Rotating steel shafts of 6 to 76 mm diameter rest on three of these wear pieces, set at 120 degrees in one plane, with oil, at up to 60 m/min and a peak of 500 N each. Each fits a steel bar with a 14 mm nose and a 10 mm socket, 9 mm deep, in which a feed screw can come to 7.5 mm from the nose; the running face lies 10 mm ahead of the nose, and a worn piece must be replaceable. The bar is bored through behind the socket, at its narrowest by the feed screw's M8 thread, and a stop keeps its nose at least 13 mm from the shaft's centre. The yearly number is 6,000.

On a 6 mm shaft the three pieces crowd together. Their faces lie 3 mm from the centre, where neighbours meet 5.2 mm to each side, so a plain 14 mm cylinder would collide. A cone down to a 4.5 mm face clears easily. Once bedded, that face carries 500 N at about 31 MPa. At 60 m/min that makes 31 MPa·m/s, over ten times the 2 or so that an oiled bronze face stands for long, so brass bears it only for moments. A lasting load at that speed must stay near 30 N, or the face heats and wears fast. On a 6 mm shaft the face can't bed as drawn: the hollow would be 1 mm deep, and the bar, already at its stop, can't follow. The full face beds only on shafts from 7.5 mm up; for 6 mm the bar's stop must let its nose in to 12 mm.

Brass runs on steel with oil and wears before the shaft does. It is turned from rod, and the face can be turned again, but each 0.5 mm lost raises the smallest shaft by 1 mm: with the bar at its stop, only a piece of full length reaches a 6 mm shaft.

Behind the cone a 1 mm land, 14 mm across, seats on the bar's nose, so the thrust doesn't pass through the press fit. The knurled shank is 10.02 mm for a light press. The cone and the thin land give a puller no hold, but once the feed screw is out, a 6 mm rod through the bar drives the piece out from behind. The shank is 7 mm long, which leaves 0.5 mm to the feed screw, and has a 0.5 mm lead-in.

CAD program (build123d, mm):

```python
"""Tip. Its shoulder at z = 0."""

from build123d import *

TIP_L = 10
TIP_D = 14
TIP_FACE_D = 4.5
TIP_LAND = 1
SHANK_D = 10
SHANK_L = 7
SHANK_TIGHT = 0.02
CHAMFER = 0.5
UP = (Align.CENTER, Align.CENTER, Align.MIN)
DOWN = (Align.CENTER, Align.CENTER, Align.MAX)

with BuildPart() as tip:
    Cylinder(TIP_D / 2, TIP_LAND, align=DOWN)
    with Locations((0, 0, -TIP_LAND)):
        Cone(TIP_FACE_D / 2, TIP_D / 2, TIP_L - TIP_LAND, align=DOWN)
    Cylinder((SHANK_D + SHANK_TIGHT) / 2, SHANK_L, align=UP)
    chamfer(tip.edges().sort_by(Axis.Z)[-1], CHAMFER)

result = tip.part
```
